A connector plate closes an opening of 630 x 104 mm, with 15 mm corners, in the upright rear wall of a cast box, and the joint must keep out dust and brief immersion (IP67). Round the opening runs a rebate 10.5 mm wide and 6.7 mm deep, left as cast and uneven by up to 1 mm in all, while the plate itself is screwed down onto the metal outside it. Design the seal that lies in this rebate; it must stay put while the plate is offered up, and 600 are needed a year.

An uneven floor calls for a thick, soft seal, because the same unevenness is then a smaller share of its height. Closed-cell EPDM sponge 10 mm thick is squeezed to 6.7 mm, or by 33%. Where the casting is half a millimetre out either way, the squeeze is still 28 to 38%. A 5 mm sponge would not even fill this rebate.

The ring is 10 mm wide and follows the opening's edge, which leaves 0.5 mm at its outer side for laying it in. It is one closed piece, 650 x 124 mm outside, so no butt joint can leak at a corner. One face is self-adhesive and holds it on the upright wall. A steel-rule die cuts both outlines in one stroke and costs little enough for 600 a year.

The model, in CadQuery:

```python
"""Panel gasket."""

import cadquery as cq

PANEL_WINDOW = (-315, 315, -52, 52, 15)
GASKET_W = 10
PANEL_GASKET_T = 10


def oblong(x0, x1, y0, y1, radius, thickness):
    return (
        cq.Workplane("XY", origin=((x0 + x1) / 2, (y0 + y1) / 2, 0))
        .rect(x1 - x0, y1 - y0)
        .extrude(thickness)
        .edges("|Z")
        .fillet(radius)
    )


def grown(window, by):
    x0, x1, y0, y1, radius = window
    return (x0 - by, x1 + by, y0 - by, y1 + by, radius + by)


window = PANEL_WINDOW
thickness = PANEL_GASKET_T

result = oblong(*grown(window, GASKET_W), thickness).cut(oblong(*window, thickness))
```
